A slim servo needs a lid for its underside. It closes the electronics space, surrounds the lower end of the motor and takes the heads of the case screws. Measure from the centre of the seam with the case above, in mm.

Requirements:
- Match the case: 36 x 15, corners R1. Locate sideways in its board room, 13.4 wide, whose walls are straight from x = -10.9 to 2.7.
- Clear a motor 12 across at (11.11, -0.58), reaching 3.2 below the seam.
- Four M1.6 x 20 screws on 33 x 12, heads 2.4 x 1. Their tapped holes start 13.1 above the seam and are 5.4 deep.
- Leave 3 of depth for wires and solder tabs between the motor and the end at x = -18, above a self-adhesive insulating film 0.2 thick.
- Hold the lower part of a rubber grommet in that end: neck 4.9 x 2.7, centred 0.7 below the seam.
- At most 5 below the seam, screw heads included.
- Black, chip-proof, indoor use; 3,000 a year.

The cover is milled from 6061-T6 and anodised black, a colour that cannot chip like paint. It is 4 mm deep.

A tray 3.2 mm deep takes the 0.2 mm film, which keeps the solder tabs off the metal, and leaves the wires their 3 mm over a 0.8 mm floor. The motor would touch that floor, so it gets a round well 0.2 mm deeper, which leaves 0.6 mm of metal.

The screw heads sit in open corner reliefs 0.7 mm deep. They stand 0.3 mm proud, so the depth is 4.3 mm and the servo rests on four steel heads. Each screw starts 3.3 mm below the seam and reaches 20 - 3.3 - 13.1 = 3.6 mm into its thread.

Two side lips, 0.8 mm high and thick, enter the board room with 0.03 mm play a side. The top edges of the lips are chamfered to find their way in. A notch 4.7 mm wide in the end wall pinches the grommet's 4.9 mm neck.

The part in build123d (millimetres):

```python
"""Bottom cover, with the case above. Heights count from its underside, so the seam is at z = 4. The gear data only place the motor."""

from collections import namedtuple
from math import cos, radians, sin
from build123d import *

def polar(radius, angle, about=(0, 0)):
    return (about[0] + radius * cos(radians(angle)), about[1] + radius * sin(radians(angle)))


LENGTH = 36
WIDTH = 15
LOWER_SEAM = 4
CORNER_R = 1
BOTTOM_CHAMFER = 0.2
OUTPUT_AT = (-6, 0)
WALL = 0.8
ROOM_R, POCKET_R = 6.3, 1.6  # corner radii of the case's board room: at the lead's end, and at the cross wall by the motor
COVER_LIP_H = 0.8
LIP_PLAY = 0.03
LEAD_IN = 0.3
ROOM_L, ROOM_W = LENGTH - 2 * WALL, WIDTH - 2 * WALL
LIP_X = ROOM_L / 2 - ROOM_R
SCREW_CLEAR_D = 1.7
CASE_SCREWS = (33, 12)
RELIEF_R, RELIEF_H = 1.35, 0.7
Mesh = namedtuple("Mesh", "module pinion wheel centres pinion_tip_d face backlash")
MESHES = (
    Mesh(0.3, 8, 28, 5.3, 3.2, 0.8, 0.04),
    Mesh(0.3, 9, 33, 6.2, 3.5, 1, 0.04),
    Mesh(0.3, 12, 30, 6.2, 4.4, 0.9, 0.04),
    Mesh(0.3, 9, 33, 6.2, 3.5, 2.1, 0.03),
    Mesh(0.4, 9, 31, 7.9, 4.7, 4, 0.025),
)
MESH_ANGLES = (-12.5, 38.5, -31)
MAIN_AT = polar(MESHES[4].centres, MESH_ANGLES[0], OUTPUT_AT)  # gears 2 and 4
FRONT_AT = polar(MESHES[3].centres, MESH_ANGLES[1], MAIN_AT)  # gears 1 and 3
MOTOR_AT = polar(MESHES[0].centres, MESH_ANGLES[2], FRONT_AT)
RECESS_Z = 15.7
MOTOR_DECK_T = 1.4
MOTOR_L = 13.5
MOTOR_BORE_D = 12.1
MOTOR_Z = RECESS_Z - MOTOR_DECK_T
MOTOR_FLOOR_Z = MOTOR_Z - MOTOR_L - 0.2  # a shallow well in the bottom cover
BOARD_ROOM_END = 4.3
COVER_LIP_END = BOARD_ROOM_END - POCKET_R
LEAD_Z = 3.3
NOTCH = (4.7, 2.4)
GROMMET_INSIDE = 2.2
ON_BASE = (Align.CENTER, Align.CENTER, Align.MIN)


def level(z):
    return Plane.XY.offset(z)


def corners(pattern):
    return [(sx * pattern[0] / 2, sy * pattern[1] / 2) for sx, sy in ((1, 1), (-1, 1), (-1, -1), (1, -1))]


def outline(length=LENGTH):
    with BuildSketch() as plan:
        RectangleRounded(length, WIDTH, CORNER_R)
    return plan.sketch


def cover_lips():
    with BuildSketch() as plan:
        with Locations(((COVER_LIP_END - LIP_X) / 2, 0)):
            Rectangle(COVER_LIP_END + LIP_X, ROOM_W - 2 * LIP_PLAY)
        Rectangle(LENGTH, ROOM_W - 2 * (LIP_PLAY + WALL), mode=Mode.SUBTRACT)
    return plan.sketch


def cover_pocket(inset=0):
    with BuildSketch() as plan:
        with Locations(((MOTOR_AT[0] - ROOM_L / 2) / 2, 0)):
            SlotOverall(MOTOR_AT[0] + ROOM_L / 2 - 2 * inset, ROOM_W - 2 * (LIP_PLAY + WALL + inset))
        with Locations(MOTOR_AT):
            Circle(MOTOR_BORE_D / 2 - inset)
    return plan.sketch


def notch():
    """The grommet's way through the end wall, across the lower seam."""
    with BuildPart() as cut:
        with Locations((-LENGTH / 2, 0, LEAD_Z)):
            Box(2 * GROMMET_INSIDE, *NOTCH)
    return cut.part


def corner_reliefs():
    with BuildSketch() as plan:
        with Locations(corners((CASE_SCREWS[0] + 2 * RELIEF_R, CASE_SCREWS[1] + 2 * RELIEF_R))):
            RectangleRounded(4 * RELIEF_R, 4 * RELIEF_R, RELIEF_R)
    return plan.sketch


with BuildPart() as cover:
    extrude(outline(), amount=LOWER_SEAM)
    chamfer(cover.edges().group_by(Axis.Z)[0], BOTTOM_CHAMFER)
    extrude(corner_reliefs(), amount=RELIEF_H, mode=Mode.SUBTRACT)
    with Locations(corners(CASE_SCREWS)):
        Cylinder(SCREW_CLEAR_D / 2, LOWER_SEAM, align=ON_BASE, mode=Mode.SUBTRACT)
    # Two lips that enter the middle case, and the tray between them
    with BuildSketch(level(LOWER_SEAM)):
        add(cover_lips())
    extrude(amount=COVER_LIP_H)
    chamfer(cover.edges().group_by(Axis.Z)[-1], LEAD_IN)
    with Locations((*MOTOR_AT, MOTOR_FLOOR_Z)):
        Cylinder(MOTOR_BORE_D / 2, LOWER_SEAM, align=ON_BASE, mode=Mode.SUBTRACT)
    with BuildSketch(level(WALL)):
        add(cover_pocket())
    extrude(amount=LOWER_SEAM - WALL, mode=Mode.SUBTRACT)
    add(notch(), mode=Mode.SUBTRACT)

result = cover.part
```
